This part is the upper deck of a desktop robot arm's base, and carries the arm's turning servo. Measure from the arm's vertical axis, with 0 degrees to the front.

- Four M3 posts hold it from below, on a 157 mm circle at 0, 90, 180 and 270 degrees.
- The servo drops in from above, shaft on the axis. Its body is 20 mm wide and reaches 10.2 mm forward and 30.2 back. Its four M3 ear screws form a 48.5 × 10 mm pattern centred 10 mm back. A lead grommet 4.2 mm wide stands 1.2 mm out of its front end.
- A 9 mm lead bundle and its plugs pass down 62 mm in front of the axis.
- A driver and M4 screws must pass straight down at 62 mm, at 90 and 180 degrees.
- A snap-in rocker, body 12.7 × 19 mm, sits 70 mm out at 135 degrees, long side across the radius. Its barbs suit a 2.5 mm panel.
- The arm tips the servo with 0.96 N m, in any direction.
- Students handle it daily. We need 1,000 a year.

Everything here is a hole in a flat deck, so I laser cut it from 5052 sheet, then tumble and anodise it for handling. The rocker's barbs fix the thickness at 2.5 mm. The tipping moment is worst with the arm turned sideways, where the ear screws are only 10 mm apart: 0.96 / 0.010 = 96 N, or 48 N at each of two screws.

The servo window is 41 × 20.5 mm, with a notch at the front end that lets the lead's grommet through. The rocker's opening is 12.9 × 19.2 mm.

For leads and driver I cut 21 mm holes on a 124 mm circle. Three have a job; the fourth completes the pattern. They line up with the post holes, and 4.3 mm of metal remains between each pair. The disc is 176 mm across, which leaves nearly 8 mm outside the post holes and 11 mm outside the rocker's corners.

The part in CadQuery (millimetres):

```python
"""Top disc."""

import cadquery as cq

SHEET = 2.5
M3_CLEAR = 3.4
TOP_D, TOP_PCD, TOP_POSTS = 176, 157, 4
CABLE_HOLE_D, CABLE_HOLE_PCD = 21, 124
SWITCH_RADIUS, SWITCH_BEARING = 70, 135  # in the deck's rear rim, outside the arm's forward sweep
SWITCH_BODY = (12.7, 19, 11)
SWITCH_PLAY = 0.2
SERVO_L = 40.4
SERVO_NOSE = 10.2
EAR_PITCH_X = 48.5
EAR_PITCH_Y = 10
SERVO_MID = SERVO_NOSE - SERVO_L / 2
WINDOW_L, WINDOW_W, WINDOW_R = 41, 20.5, 1.5
LEAD_NOTCH = (2, 5)
EAR_HOLES = [(SERVO_MID + i * EAR_PITCH_X / 2, j * EAR_PITCH_Y / 2) for i in (1, -1) for j in (1, -1)]  # shaft end first


def servo_seat(hole_d=M3_CLEAR):
    """Window, lead notch and ear holes for a standard servo."""
    window = (
        cq.Workplane("XY")
        .center(SERVO_MID, 0)
        .rect(WINDOW_L, WINDOW_W)
        .extrude(SHEET)
        .edges("|Z")
        .fillet(WINDOW_R)
    )
    notch = (
        cq.Workplane("XY")
        .center(SERVO_MID + WINDOW_L / 2, 0)
        .rect(2 * LEAD_NOTCH[0], LEAD_NOTCH[1])
        .extrude(SHEET)
        .edges("|Z")
        .fillet(WINDOW_R)
    )
    ears = cq.Workplane("XY").pushPoints(EAR_HOLES).circle(hole_d / 2).extrude(SHEET)
    return window.union(notch).union(ears)


switch = (
    cq.Workplane("XY")
    .transformed(rotate=(0, 0, SWITCH_BEARING))
    .center(SWITCH_RADIUS, 0)
    .rect(SWITCH_BODY[0] + SWITCH_PLAY, SWITCH_BODY[1] + SWITCH_PLAY)
    .extrude(SHEET)
)

disc = (
    cq.Workplane("XY")
    .circle(TOP_D / 2)
    .polarArray(TOP_PCD / 2, 0, 360, TOP_POSTS)
    .circle(M3_CLEAR / 2)
    .polarArray(CABLE_HOLE_PCD / 2, 0, 360, TOP_POSTS)
    .circle(CABLE_HOLE_D / 2)
    .extrude(SHEET)
    .cut(servo_seat())
    .cut(switch)
)

result = disc
```
